Two slanting stays brace a forklift's mast, and each end is a rod-end eye held on a pin. Design that pin. The datum is the face of a steel boss. The boss has a recess 25 mm in diameter and 8.8 mm deep, then an M20 thread at least 15.7 mm long; the shortest is open at the back. The eye's ball stands on the boss's face; it has a 25 mm bore, is 31 mm wide and 36 mm across. A plain M20 nut closes the outside. The stay pulls or pushes with up to 20 kN square to the pin, in the ball's middle plane, and the direction reverses as the truck brakes. There must be no play. 480 a year.

A reversing load would soon hammer a loose pin, so the ball has to be clamped and the pin has to fit. It is turned from 42CrMo4 bar, 96 mm long.

The middle is a plain shank, ground to 25 h6, which is 24.987 to 25 mm, with a 0.5 mm lead-in chamfer at each end. The model has it at 24.99 mm. It runs through the ball's bore and enters the boss's recess, so the side load goes through the shank and not a thread. The shank is 39 mm long. The recess and ball together measure 39.8, so it ends 0.8 mm short and the nut bears on the ball. Clamping needs 20 kN x 15.5 / 18 = 17 kN to keep the ball from tipping. If the clamp were lost, the shank would bend at about 200 MPa, which this steel bears.

The fit is this close because the clamp alone can't prevent play. At a friction of 0.15, a clamp of 17 kN holds only 2.6 kN of the 20 kN, so on a shank of 24.96 mm, 0.04 mm loose in both the recess and the ball, the ball would shift at each reversal. A press fit would gall, as the pin has to turn while the shank enters the recess. The h6 shank turns freely in an H7 bore, 25 to 25.021 mm: the boss's designer is asked to bore the recess to that, and the eye is bought with the same bore in its ball. The shank can still be 25.021 - 24.987 = 0.034 mm loose, so it is set in both recess and ball with high-strength retaining compound. This fills gaps of up to 0.1 mm, so no play is left. It has to cure before the stay is loaded, and the pin has to be heated to about 250 °C to come out again.

Reliefs of 16.4 mm let both threads run out cleanly. The inner thread engages about 11.7 mm in the shorter boss. That is modest for M20, but it carries only the clamping force.

The model, in FreeCAD:

```python
"""Stay bolt, along z from its inner end; the boss's face lies at z = 31.8."""

import FreeCAD as App
import Part
from FreeCAD import Vector

STAY_SEAT = (25, 8.8)
STAY_BOLT = [(20, 19), (16.4, 4), (STAY_SEAT[0] - 0.01, 39), (16.4, 4), (20, 30)]  # thread in the boss, relief, shank ground to 25 h6, relief, thread for the nut
LEAD_IN = 0.5  # chamfer at each end of the shank
edge = 1

# chamfers at the lower and upper end of each step
chamfers = [(edge, 0), (0, 0), (LEAD_IN, LEAD_IN), (0, 0), (0, edge)]

points, z = [Vector(0, 0, 0)], 0
for (d, length), (low, high) in zip(STAY_BOLT, chamfers):
    if low:
        points.append(Vector(d / 2 - low, 0, z))
    points += [Vector(d / 2, 0, z + low), Vector(d / 2, 0, z + length - high)]
    z += length
    if high:
        points.append(Vector(d / 2 - high, 0, z))
points += [Vector(0, 0, z), points[0]]

profile = Part.Face(Part.makePolygon(points))
result = profile.revolve(Vector(0, 0, 0), Vector(0, 0, 1), 360)
Part.show(result)
```
